- Top plate of a demolition grapple. It joins the hitch above to the jaw frame below.
- Datum: the tool's vertical axis; x along the hitch, y across.
- Above: two upright hitch ears, 20 mm thick, centred at y ±145, with roots from x -290 to 290.
- Below: two cheeks, 20 mm thick, centred at y ±150, from x -200 to 200.
- Also below: two jaw-cylinder lugs with roots 123 mm long, one at y 48 from x -220 to -97, the other at y -48 from x 97 to 220. Each pushes up with 60 kN.
- The grapple carries 1000 kg and is used to pry.
- All neighbours are welded on. Concrete dust, scraping and blows.
- 20 a year.

The ears and cheeks lie almost in line, 5 mm apart, so payload and prying pass nearly straight through the plate. The jaw cylinders load it harder, since they push between the cheeks.

One lug's 60 kN acts 102 mm from the nearer cheek on a 300 mm span, so the moment is 60 x 0.102 x 0.198 / 0.3 = 4 kN m. Spread over about 300 mm of plate 20 mm thick, as far as the plate's end allows, that gives about 200 MPa, which S355 bears.

I cut it by laser, 610 x 344 mm. It reaches 12 mm beyond the cheeks and 17 mm beyond the ears, which leaves a ledge for the fillet welds. Past the ears' ends it reaches 15 mm, and the corner radii cut that to 10 mm at the ears' outer corners, enough for an 8 mm fillet round the ends. A plate 590 mm long would leave only 5 mm and 2 mm there. The corners have 30 mm radii, so they catch less on reinforcement. There are no holes: a closed plate keeps falling rubble off the cylinders.

CAD program (FreeCAD, mm):

```python
"""Tool top."""

import FreeCAD as App
import Part
from FreeCAD import Vector

LUG = 20
TOOL_HALF = 160


def rounded_slab(x0, x1, y0, y1, r, t):
    """A plate with rounded corners in plan view (x, y), t thick about z = 0."""
    z = -t / 2
    box = Part.makeBox(x1 - x0, y1 - y0, t, Vector(x0, y0, z))
    corners = [e for e in box.Edges if abs(e.BoundBox.ZLength - t) < 1e-3]
    return box.makeFillet(r, corners)


def make_tool_top():
    return rounded_slab(-305, 305, -TOOL_HALF - 12, TOOL_HALF + 12, 30, LUG)  # long enough for the fillets round the ears' ends


result = make_tool_top()
Part.show(result)
```
